Our gearbox shaft has a 14 mm socket, but the motors have 8 mm shafts. Design the piece that fills the gap and passes on the grip. Datum: socket mouth at z 0, motor below; mm.
- Motor shaft: 8 diameter, reaching z 26 at most.
- Socket: 14.00 bore, 26.5 deep, in a slit sleeve 19 outside.
- A clamp ring squeezes the sleeve between about z 1 and 7, closing across a slit at -x.
- A 2 mm pin, fixed in the clamp ring, points inward from -y at z 6 and ends 6 from the axis. It should keep this piece in the socket while no motor is fitted, and must not stop it from closing.

The torque is 2.5 N·m both ways, at 1,500 rpm. Motors are changed in the field. Yearly number: 1,200.

The piece must close onto the motor shaft under the clamp and let go again when it slackens. Brass C360 suits that: it is about half as stiff as steel, does not seize on a steel shaft, and turns cleanly.

A 1.5 mm slit runs from end to end through one side, so the whole bush closes like a ring. The outside is 13.99 mm, only 0.01 mm free in the socket, and the bore is 8 mm. Seat and bore are cut in one chucking to keep the motor shaft central.

It is 26 mm long, so it guides even the longest shaft over its whole depth. A flange 17 mm across and 1 mm thick stops it at the socket's mouth. Chamfers lead the motor shaft into the bore and the bush into the socket.

The pin reaches 1 mm into the wall. Its hole is 2.5 mm, loose enough for the bush to close.

CAD program (CadQuery, mm):

```python
"""Reducing bush. Origin: its axis at the face of the flange that meets the shaft."""

import cadquery as cq

LEAD = 0.5  # lead-in of seats and spigots
CLAMP_Z = 12
SOCKET_Z = 6
SOCKET_D = 14
MOTOR_SHAFT_D = 8  # NEMA 23 shaft, to 32 long
BUSH_L, BUSH_FLANGE_D, BUSH_FLANGE_T, BUSH_SLIT, BUSH_PLAY = 26, 17, 1, 1.5, 0.01
CLAMP_PIN_HOLE_D = 2.5

CLAMP_PIN_H = CLAMP_Z - SOCKET_Z

bore_r = MOTOR_SHAFT_D / 2
flange_r = BUSH_FLANGE_D / 2
body_r = (SOCKET_D - BUSH_PLAY) / 2

bush = (
    cq.Workplane("XZ")
    .polyline(
        [
            (bore_r + LEAD, -BUSH_FLANGE_T),
            (flange_r, -BUSH_FLANGE_T),
            (flange_r, 0),
            (body_r, 0),
            (body_r, BUSH_L - LEAD),
            (body_r - LEAD, BUSH_L),
            (bore_r, BUSH_L),
            (bore_r, -BUSH_FLANGE_T + LEAD),
        ]
    )
    .close()
    .revolve(360, (0, 0), (0, 1))
)

slit = cq.Workplane("XY").box(BUSH_FLANGE_D, BUSH_SLIT, 3 * BUSH_L).translate((-BUSH_FLANGE_D / 2, 0, 0))
pin_hole = cq.Workplane("XZ", origin=(0, 0, CLAMP_PIN_H)).circle(CLAMP_PIN_HOLE_D / 2).extrude(SOCKET_D)

result = bush.cut(slit).cut(pin_hole)
```
